- Carries the propeller and main gear of one quadcopter rotor.
- Datum: the shaft's lower end, z up; mm.
- Bushes: 1.54 bore, at z 3.6 to 6.0 and 10.0 to 12.4.
- Thrust collar: bore 1.35, pressed on from below at z 0.7 to 3.5, after the shaft has gone down through both bushes.
- Gear: hub bore 1.45, pressed on at z 12.5 to 16.8, before the shaft goes in.
- Propeller: slips on from above, bore 1.55, and rests on the shaft's top end at z 24. A 1 mm cross screw at z 20.5 stops with its tip 0.5 from the axis; it must keep the propeller from turning and lifting.
- Up to 9,500 rpm, 4.4 N mm and 0.31 N of lift.
- Damp storage. 400,000 a year.

The torque is no trouble: even at the screw's flat, where a 1.25 mm round still fits inside the section, it gives at most 16 x 4.4/(π x 1.25³) = 11 MPa. What shapes the shaft is the order of assembly.

Collar and gear both need a rough grip, but the collar's end has to pass the bushes first. So the lowest 3.3 mm are 1.4 mm thick, and the knurl there still clears the 1.54 mm bores. The gear's knurl stays above the bushes and can sit on the full diameter.

At 400,000 a year, turning so simple a part wastes time. It is cut from drawn stainless wire, a little over size, and headed to form the step and the pointed ends. Heading swells and bends it slightly, and the bushes leave only 0.04 mm of play, so the full diameter is then centreless ground to 1.5 mm. Only after that are the two grips knurled.

Then a flat is ground 0.5 mm from the axis, 1.6 mm long, centred at z 20.5. It is a notch with shoulders above and below, so the screw's tip holds the propeller against both torque and lift. Tumbling takes off the burrs.

The model, in FreeCAD:

```python
"""Rotor shaft."""

import FreeCAD as App
import Part
from FreeCAD import Vector

SHAFT_D, SHAFT_L, SHAFT_Z, SHAFT_POINT = 1.5, 24, 7.5, (0.3, 0.15)
SHAFT_END_D, SHAFT_END_L, SHAFT_STEP = 1.4, 3.3, 0.2  # the collar's end is thinner, so that its knurl passes the bushes
BLADE_Z = 28
SHAFT_FLAT, SHAFT_FLAT_L = 0.5, 1.6  # from the axis; the screw's tip bears in this notch before its head can seat


def shaft_profile():
    r, end, (long, deep) = SHAFT_D / 2, SHAFT_END_D / 2, SHAFT_POINT
    return (0, 0), (end - deep, 0), (end, long), (end, SHAFT_END_L), (r, SHAFT_END_L + SHAFT_STEP), (r, SHAFT_L - long), (r - deep, SHAFT_L), (0, SHAFT_L)


def shaft_blank():
    points = [Vector(x, 0, z) for x, z in shaft_profile()]
    face = Part.Face(Part.makePolygon(points + points[:1]))
    return face.revolve(Vector(0, 0, 0), Vector(0, 0, 1), 360)


notch = Part.makeBox(
    SHAFT_D, SHAFT_D, SHAFT_FLAT_L,
    Vector(SHAFT_FLAT, -SHAFT_D / 2, BLADE_Z - SHAFT_Z - SHAFT_FLAT_L / 2),
)
shaft = shaft_blank().cut(notch)

result = shaft
Part.show(result)
```
